This is the door in front of a battery, low on the body of a wooden show robot. Visitors see it, and the owner opens it with one hand tool to draw out a block 151 mm long and 94 mm high.

Take the middle of the door's inner bottom edge as datum. The opening is 124 mm high, from a 1.5 mm metal floor to the underside of a wooden deck, and there is room for 165 mm of width. The floor has two slots, 32 × 5 mm, at 50 mm either side of the middle; their centre lines lie 2 mm outside the inner face. At the top, a cleat behind the door offers two M4 threads, 25 mm either side of the middle and 116 mm up.

The door carries only knocks from shoes. It is used in dry halls. Four a year.

Hinges would show and would have to be bought, while the floor already offers slots. So the door stands on two tabs and is swung up against its cleat, where two M4 screws hold it.

I rout it from 4 mm plywood, which leaves 1 mm of play in the 5 mm slots for the tilt. It is 160 mm wide, enough to cover the battery's 151 mm way out, and 123.5 mm high, which leaves 0.5 mm under the deck.

The tabs are 20 mm wide and reach 6 mm down, 4.5 mm past the metal floor. Their roots have 3.5 mm radii, because a tab levered by a tilted door would start to crack there. With the radii the root is 27 mm wide and still enters the 32 mm slot. The tips are rounded to 2 mm to find the slots easily. The two screw holes are 4.5 mm. Varnish protects the visible face.

CAD program (CadQuery, mm):

```python
"""Corner panel. A battery's hatch: it is stood in the belly plate by its tabs, swung up and screwed to its cleat."""

import cadquery as cq

CLEAR_M4 = 4.5
DECK_TOP, DECK_T = 212, 12
DECK_Z = DECK_TOP - DECK_T
BELLY_TOP = 76
PANEL_W = 160
CORNER_PANEL_T, HATCH_GAP, HATCH_SCREW_XS = 4, 0.5, (-25, 25)  # the two corner panels are the batteries' hatches
HATCH_TAB = (20, 6)
HATCH_TAB_XS = (-50, 50)
HATCH_TAB_ROOT = 3.5
BASE_H = DECK_Z - BELLY_TOP
CLEAT = 16

HATCH_HOLES = [(x, BASE_H - CLEAT / 2) for x in HATCH_SCREW_XS]

half, top, (width, depth) = PANEL_W / 2, BASE_H - HATCH_GAP, HATCH_TAB
tabs = (
    cq.Workplane("XY")
    .pushPoints([(x, -depth / 2) for x in HATCH_TAB_XS])
    .rect(width, depth)
    .extrude(CORNER_PANEL_T)
)
tab_roots = cq.selectors.BoxSelector((-half + 1, -1, -1), (half - 1, 1, CORNER_PANEL_T + 1))
hatch = (
    cq.Workplane("XY")
    .box(PANEL_W, top, CORNER_PANEL_T, centered=(True, False, False))
    .union(tabs)
    .edges("|Z")
    .edges(tab_roots)
    .fillet(HATCH_TAB_ROOT)
    .edges("|Z and <Y")
    .fillet(2)
    .faces(">Z")
    .workplane(origin=(0, 0, 0))
    .pushPoints(HATCH_HOLES)
    .hole(CLEAR_M4)
)

result = hatch
```
